Where a 62 mm polished steel shaft leaves the product room of a food valve, a ring must seal it against 10 bar while it slides up to 45 mm, with as little friction as possible because springs alone close the valve. Its pocket is 70 mm in diameter and 6 mm deep from the wall of the room, widens to 75 mm over the rearmost 2.5 mm, and is backed by a guide or bearing of 62.5 mm bore at most; in half of the places the pocket is in one piece, so the ring has to be brought in through the valve's 63 mm seat and pushed in through the 70 mm mouth. No crevice may hold product, cleaning and sterilising reach 120 °C, the ring is replaced yearly, and new valves take 3,600 a year.

EPDM stands hot cleaning agents and 120 °C, and it is soft enough to be squeezed oval through the seat and pressed through the mouth of the pocket. The ring is moulded in one piece.

Its foot is 74 mm across and 2.5 high. Behind the 70 mm mouth it locks the ring in place, and the 75 mm groove leaves it 0.5 mm a side to swell. The body is 0.15 mm oversize a side, so that it closes the pocket's edge, and its face ends flush with the wall of the room.

Only a lip in the front 3 mm touches the shaft, with 0.45 mm of squeeze a side. Behind it the bore stands back by 0.8 mm, which keeps the rubbing face short.

At 10 bar the product pushes on the face with π/4 × (70² - 62²) × 1 = 830 N, which the flat back passes to the metal and the guide behind it. The mould parts at the foot, so no flash stands on a wetted face.

The model, in OpenSCAD:

```openscad
// Shaft seal.

$fn = 180;

SQUEEZE = 0.45;        // on a sliding face
MOUTH_SQUEEZE = 0.15;  // on the edges of a groove, which the seal closes flush
SHAFT_SEAL_D = 70;
SHAFT_SEAL_H = 6;
SEAL_LIP_H = 3;        // only the lip bears on the shaft
SEAL_RELIEF = 0.8;
SEAL_FOOT_D = 74;
SEAL_FOOT_H = 2.5;
BALANCER_D = 62;       // the shaft

// Its foot stands on z = 0; its face lies flush with the wall of the room, and fills the pocket from the edge to the shaft
shaft = BALANCER_D / 2;
pocket = SHAFT_SEAL_D / 2;
foot = SEAL_FOOT_D / 2;
top = SHAFT_SEAL_H;

lip_steps = 32;

// Centre of the circle through three points
function arc_centre(p, q, s) =
    let (b = q - p, c = s - p, d = 2 * (b.x * c.y - b.y * c.x))
    p + [c.y * (b * b) - b.y * (c * c), b.x * (c * c) - c.x * (b * b)] / d;

// Points of an arc that bulges towards -x, from p through q to s; angles are measured from -x
function lip_arc(p, q, s, n) =
    let (
        c = arc_centre(p, q, s),
        r = norm(p - c),
        a0 = atan2(p.y - c.y, c.x - p.x),
        a1 = atan2(s.y - c.y, c.x - s.x)
    )
    [for (i = [1 : n - 1])
        let (a = a0 + (a1 - a0) * i / n)
        c + r * [-cos(a), sin(a)]];

lip_start = [shaft + SEAL_RELIEF, top - SEAL_LIP_H];
lip_crest = [shaft - SQUEEZE, top - 1.2];
lip_end = [shaft, top];

rotate_extrude()
    polygon(concat(
        [
            lip_end,
            [pocket + MOUTH_SQUEEZE, top],
            [pocket + MOUTH_SQUEEZE, SEAL_FOOT_H],
            [foot, SEAL_FOOT_H],
            [foot, 0],
            [shaft + SEAL_RELIEF, 0],
            lip_start
        ],
        lip_arc(lip_start, lip_crest, lip_end, lip_steps)
    ));
```
